Each propeller of a heavy drone has two folding blades, held by M10 bolts 46 mm either side of the shaft; a yoke holds the bolts from below, and this part must support them from above so that they are not bent. Each blade pulls outward with 13.2 kN at top speed, half of it taken here, and a 36 mm rubber washer round each bolt must be covered completely. Four M6 screws with 10 mm heads, at 14 mm along and 24 mm across from the centre, fix the yoke and have to be reached from above with everything else in place; 12,000 a year, outdoors.

The two blades pull against each other, so a flat link between the bolts is all that is needed. It is laser cut from 5 mm aluminium, and the two 10.2 mm holes are drilled in a jig, since their spacing matters more than the outline.

The ends are 38 mm wide and reach 19 mm past each bolt, so they cover the rubber washers with 1 mm to spare.

The middle narrows to 22 mm to clear the yoke screws, leaving more than 5 mm beside their heads for a key. That waist has the highest mean stress: half of 13.2 kN over 22 × 5 mm is 60 MPa, against a yield of about 275 MPa. Beside a bolt hole, 27.8 mm of width remains and the mean stress is 47 MPa, but where the bolt bears, the hole's edge sees about 4.2 times as much, some 200 MPa. That is below yield, yet more than aluminium bears without end, so the holes and not the waist limit how many runs to top speed the plate lasts, and they are where to look for cracks. Large radii lead into the waist, so that the repeated pull finds no sharp corner.

The part in build123d (millimetres):

```python
"""Blade plate."""

import math
from collections import namedtuple
from build123d import *

PLATE_T = 5
BLADE_PIVOT = 46
Z = Vector(0, 0, 1)
ADD = Mode.ADD
CUT = Mode.SUBTRACT


def sin(a):
    return math.sin(math.radians(a))


def tan(a):
    return math.tan(math.radians(a))


def both_sides(half):
    """Corners mirrored in x, to close an outline."""
    return half + [(-x, *rest) for x, *rest in reversed(half) if x]


def around(corners):
    """Each corner with its radius, and the unit ways to the corner before and after."""
    for k, (x, y, *r) in enumerate(corners):
        here = Vector(x, y)
        yield here, r[0] if r else 0, (Vector(corners[k - 1][:2]) - here).normalized(), (Vector(corners[(k + 1) % len(corners)][:2]) - here).normalized()


def inset(corners, by):
    """The same outline, smaller all round."""
    hand = math.copysign(1, sum(a[0] * b[1] - a[1] * b[0] for a, b in zip(corners, corners[1:] + corners[:1])))
    moved = []
    for here, r, back, on in around(corners):
        opening = on.cross(back).Z * hand
        p = here + (back + on) * (by / opening)
        moved.append((p.X, p.Y, r and max(r - math.copysign(1, opening) * by, 0.3)))
    return moved


def path(corners):
    """For each corner: where its arc begins, its middle (None if sharp) and where it ends."""
    for here, r, back, on in around(corners):
        half = back.get_angle(on) / 2
        yield here + back * (r / tan(half)), here + (back + on).normalized() * (r / sin(half) - r) if r else None, here + on * (r / tan(half))


def sketch(corners, plane=Plane.XY):
    stops = list(path(corners))
    with BuildSketch(plane) as flat:
        with BuildLine():
            for (start, middle, end), after in zip(stops, stops[1:] + stops[:1]):
                if middle is not None:
                    ThreePointArc(start, middle, end)
                if (after[0] - end).length > 1e-6:
                    Line(end, after[0])
        make_face()
    return flat.sketch


def pad(corners, z0, z1, draft=0, on=Plane.XY, mode=ADD):
    """An outline raised from z0 to z1; it narrows on the way by the draft."""
    if draft:
        loft([sketch(corners, on.offset(z0)), sketch(inset(corners, abs(z1 - z0) * tan(draft)), on.offset(z1))], ruled=True, mode=mode)
    else:
        extrude(sketch(corners, on.offset(z0)), amount=z1 - z0, dir=on.z_dir, mode=mode)


def spun(profile, on=Plane.XY):
    """The solid that corners (r, z) sweep about a plane's normal."""
    return Solid.revolve(sketch(profile, Plane(on.origin, x_dir=on.x_dir, z_dir=-on.y_dir)).face(), 360, Axis(on.origin, on.z_dir))


Drilled = namedtuple("Drilled", "at along d depth thread pitch reamed sink", defaults=(0, 0, False, 0))


def drill(holes):
    """Holes with the drill's point; threads are plain, at the major diameter."""
    tools = []
    for h in holes:
        core = (h.d - h.pitch) / 2
        mouth = [(0, 0), (h.sink / 2, 0), (h.d / 2, (h.sink - h.d) / 2)] if h.sink else [(0, 0), (h.d / 2, 0)]
        thread = [(h.d / 2, h.thread), (core, h.thread)] if h.thread else []
        tools.append(spun(mouth + thread + [(core, h.depth), (0, h.depth + core / tan(59))], Plane(Vector(h.at), z_dir=Vector(h.along))))
    add(tools, mode=CUT)


PLATE_OUTLINE = both_sides([(14, -11, 20), (32, -19, 12), (BLADE_PIVOT + 19, -19, 18), (BLADE_PIVOT + 19, 19, 18), (32, 19, 12), (14, 11, 20)])
BLADE_PIVOTS = [(BLADE_PIVOT, 0), (-BLADE_PIVOT, 0)]
PLATE_HOLES = [Drilled((x, y, PLATE_T), -Z, 10.2, PLATE_T + 1) for x, y in BLADE_PIVOTS]

with BuildPart() as plate:
    pad(PLATE_OUTLINE, 0, PLATE_T)
    drill(PLATE_HOLES)

result = plate.part
```
